We ship bearing housings with an open grease port, and it must stay closed against dust and water until the customer screws in a nipple. He should get the closure out with his fingers, and we want to push it in by thumb.

The port, from its spot face down: M6 thread for 5 mm, with crests at 5.0 diameter, then a plain 5.0 hole to 6.5 deep. The spot face is 9 across, and the rough casting beside it stands up to 0.4 higher. Towards the shaft the spot face is cut off, and the thread starts up to 1.5 lower. Above that there is open space.

It holds back greasy residue but no pressure. The port's thread must be left undamaged. Housing temperature runs from -15 to about 70 °C. One per housing, 20,000 a year.

Thumb pressure and an undamaged thread point to a soft push-in plug, so I mould it in oil-resistant TPU, without a thread of its own.

The shank is 5.3, growing to 5.4 under the head, so the thread's crests and the plain hole squeeze it by 0.3 to 0.4. It is hollow, with a 3 mm bore, and that lets the wall give way. A tip tapering to 4.4 finds the hole. At 6.3 long, it stops just short of the port's 6.5.

A 7 mm neck rests on what is left of the spot face and lifts the 10 mm head by 1 mm. That clears the rough casting by 0.6 and lets a fingernail under the edge.

The bore opens at the tip and tapers, so the core pulls straight out. The mould parts under the head.

CAD program (build123d, mm):

```python
"""Grease plug. Soft, and drawn free: it is pushed in by thumb and prised out by its head.

Drawn head down: z = 0 is the port's spot face, and +Z points into the port.
"""

from build123d import *

PLUG_D, PLUG_T, PLUG_R = 10, 1.6, 0.5
NECK_D, NECK_H = 7, 1  # lifts the head, so that a fingernail gets under it
SHANK_D, SHANK_L, SHANK_HOLLOW, SHANK_TAPER = 5.3, 6.3, 3, 0.1  # squeezed by the thread's crests and the plain hole under them
TIP_D, TIP_L = 4.4, 0.8

top = -NECK_H - PLUG_T
with BuildPart() as plug:
    with BuildSketch(Plane.XZ) as section:
        Polygon((0, top), (PLUG_D / 2, top), (PLUG_D / 2, -NECK_H), (NECK_D / 2, -NECK_H), (NECK_D / 2, 0),
                (SHANK_D / 2 + SHANK_TAPER / 2, 0), (SHANK_D / 2, SHANK_L - TIP_L), (TIP_D / 2, SHANK_L),
                (SHANK_HOLLOW / 2, SHANK_L), (SHANK_HOLLOW / 2 - SHANK_TAPER, -NECK_H), (0, -NECK_H), align=None)
        fillet(section.vertices().sort_by_distance((PLUG_D / 2, top))[0], PLUG_R)
    revolve(axis=Axis.Z)

result = plug.part
```
